An inductive M8 switch must see when a swivel shaft has reached one end of its swing. Design the steel target that rides on the shaft's flange.

Radii are from the shaft's axis, axial sizes from the middle of the flange's groove. The groove is 3 mm wide, its floor is at radius 14 and its rim at 18. On the rear side it widens behind a lip: from 1.5 to 2.3 mm it is open out to radius 16.6. A 6.5 mm notch in the lip lets the part in.

The switch's face lies in a plane 20.65 mm from the axis and wants a gap of 0.9 mm. The switch doesn't point at the shaft's axis: its centre line passes 11 mm to one side, the side on which the part stands at the end position, and 1.15 mm behind the middle of the groove. At the end position, seen from the rear, the part's own radius stands 30° clockwise from the switch's direction. A tool plate passes 5.2 mm in front, and beyond the rim the housing lies 6.9 mm behind. It must clamp anywhere round the groove clear of the notch, and be reset from outside. 1,500 a year.

A square-topped block would show the switch a corner, since it stands 30° round from it. I slope the top by 30°, through radius 22.8 on the centre line. At the end position it lies flat, 22.8 × cos 30° = 19.75 mm from the axis, which leaves the 0.9 mm gap. The block is 6 mm wide and 6 mm along the shaft, and it clears both the plate and the housing.

Two legs, 2.9 mm thick, go down into the groove. Hooks 0.7 mm high on their rear side reach behind the lip. An M2.5 set screw between the legs pushes on the groove's floor and draws the hooks outwards. At 0.2 N m it pushes with about 0.2 / (0.2 × 0.0025) = 400 N. Its thread runs right through the top, so a key reaches it from outside.

The part is milled from 42CrMo4, which an inductive switch sees well. It is hardened to protect the small hooks, then nickel plated.

The part in CadQuery (millimetres):

```python
"""Switching cam. Stands on +X of the shaft's axis. Its set screw pushes on the groove's floor and draws two hooks against the lip."""

from math import radians, tan
import cadquery as cq

CAM_GROOVE_W = 3
CAM_FLOOR_D = 28
CAM_LIP_D = 33.2
CAM_SIZE = 6
CAM_TOP_R = 22.8
CAM_UNDER_R = 18.4
CAM_FORK_W, CAM_HOOK_H, CAM_PLAY = 3, 0.7, 0.05
CAM_NECK, CAM_FOOT_R = CAM_GROOVE_W / 2 - CAM_PLAY, CAM_FLOOR_D / 2 + 2 * CAM_PLAY
CAM_THREAD_D, CAM_THREAD_DEPTH = 2.5, 6.5
SWITCH_ANGLE = 30


def legs(plane):
    """The outlines of the two legs, on either side of the fork's gap."""
    y = (CAM_SIZE + CAM_FORK_W) / 4
    return (
        plane.pushPoints([((CAM_FOOT_R + CAM_UNDER_R) / 2, -y), ((CAM_FOOT_R + CAM_UNDER_R) / 2, y)])
        .rect(CAM_UNDER_R - CAM_FOOT_R, (CAM_SIZE - CAM_FORK_W) / 2)
    )


half = CAM_SIZE / 2
drop = half * tan(radians(SWITCH_ANGLE))
head = (
    cq.Workplane("XY")
    .polyline([(CAM_UNDER_R, -half), (CAM_TOP_R + drop, -half), (CAM_TOP_R - drop, half), (CAM_UNDER_R, half)])
    .close()
    .extrude(CAM_SIZE / 2, both=True)
)

neck = legs(cq.Workplane("XY")).extrude(CAM_NECK, both=True)

hook_plane = cq.Workplane("XY").workplane(offset=CAM_NECK)
lip = cq.Workplane("XY").workplane(offset=CAM_NECK).circle(CAM_LIP_D / 2).extrude(CAM_HOOK_H)
hooks = legs(hook_plane).extrude(CAM_HOOK_H).intersect(lip)

thread = cq.Workplane("YZ", origin=(CAM_UNDER_R, 0, 0)).circle(CAM_THREAD_D / 2).extrude(CAM_THREAD_DEPTH)

result = head.union(neck).union(hooks).cut(thread)
```
